A sprung detent holds a drone's folding arm open or shut. This pin is the arm's axis, and it also backs the spring.

Heights are in mm above the underside of the detent's steel plate, along the axis:

- Plate hub: 0 to 4.4, bore 1.98 diameter. The pin must stay fixed in it.
- Sliding follower: bore 2.1, from 4.6 to 6.6 at rest.
- Coil spring: 3.4 inside, 4.6 outside, from 6.6 to 10.8. It pushes up with 16 N at rest and about 19 N as the arm passes the cam.
- Arm: pocket 4.9 across its flats, roof at 11.5; above that a 2.1 hole up to 12.5.
- Frame: 2.1 hole from 12.6 to 15.1, which steadies the upper end.
- Follower and spring go on before the plate. The set then enters the arm and frame blind, from below.
- The arm turns on the pin by hand, greased, outdoors in dry weather.
- Quantity: 2,000,000 a year.

The spring needs a shoulder at 10.8 mm, and the pin has to pass through everything below it. That makes a 2 mm pin with a collar part-way along. At two million a year, heading from wire wastes far less steel than turning the pin down from 4.5 mm bar.

The collar is 4.5 mm across and 0.5 mm thick. It covers nearly the whole end of the spring, yet passes between the flats of the arm's pocket and stops 0.2 mm below its roof. At 19 N the shear round its root is only 19 / (π × 2 × 0.5) = 6 MPa. Bending decides: the spring presses about 1 mm out from the root, which gives 19 × 1 × 6 / (π × 2 × 0.5²) = 73 MPa. Even unhardened 420 yields only above 300 MPa, so it can be this thin.

The lower end has 0.02 mm of interference in the hub and needs no further fastening. The whole pin is 15.1 mm long and ends level with the frame. Both ends taper by 0.3 mm in radius over 0.6 mm, to start the press fit and find the upper hole blind.

Stainless 420 can be hardened against wear and resists damp. Both shanks are ground after hardening, for the fits.

The part in FreeCAD (millimetres):

```python
"""Hinge shaft."""

import math
import FreeCAD as App
import Part
from FreeCAD import Vector

PAD_Z = 27.8
CAM_D = 5.9
HINGE_PIN = 2
FOLLOWER_H = 2
LEAD_IN = 0.3
CAM_Z = 32.3
COLLAR = (4.5, 0.5)
SHAFT_TOP = 43
CAM_LEAD = 7                                         # degrees by which the cam would turn the open arms past their stops
SPRING_FITTED = 4.2


def tan(degrees):
    return math.tan(math.radians(degrees))


def turned(profile):
    """A profile (radius, height) revolved about the z axis."""
    points = [Vector(r, 0, z) for r, z in profile]
    face = Part.Face(Part.makePolygon(points + points[:1]))
    return face.revolve(Vector(0, 0, 0), Vector(0, 0, 1), 360)


RIB_FLANK = 30
CAM_RISE = CAM_D / 2 * math.sin(math.radians(CAM_LEAD)) * tan(RIB_FLANK)
COLLAR_Z = CAM_Z + CAM_RISE + 0.01 + FOLLOWER_H + SPRING_FITTED


def hinge_shaft_profile(r=HINGE_PIN / 2):
    low, (collar, height) = PAD_Z + 0.1 - COLLAR_Z, COLLAR
    top = SHAFT_TOP - COLLAR_Z
    return [(0, low), (r - LEAD_IN, low), (r, low + 2 * LEAD_IN), (r, 0), (collar / 2, 0), (collar / 2, height), (r, height), (r, top - 2 * LEAD_IN), (r - LEAD_IN, top), (0, top)]


def make_hinge_shaft():
    """Pressed into the plate through spring and follower: the four go into the arm as one, and the spring's force stays in steel.
    Here z = 0 is the collar's underside, 10.8 mm above the plate's underside."""
    return turned(hinge_shaft_profile())


result = make_hinge_shaft()
Part.show(result)
```
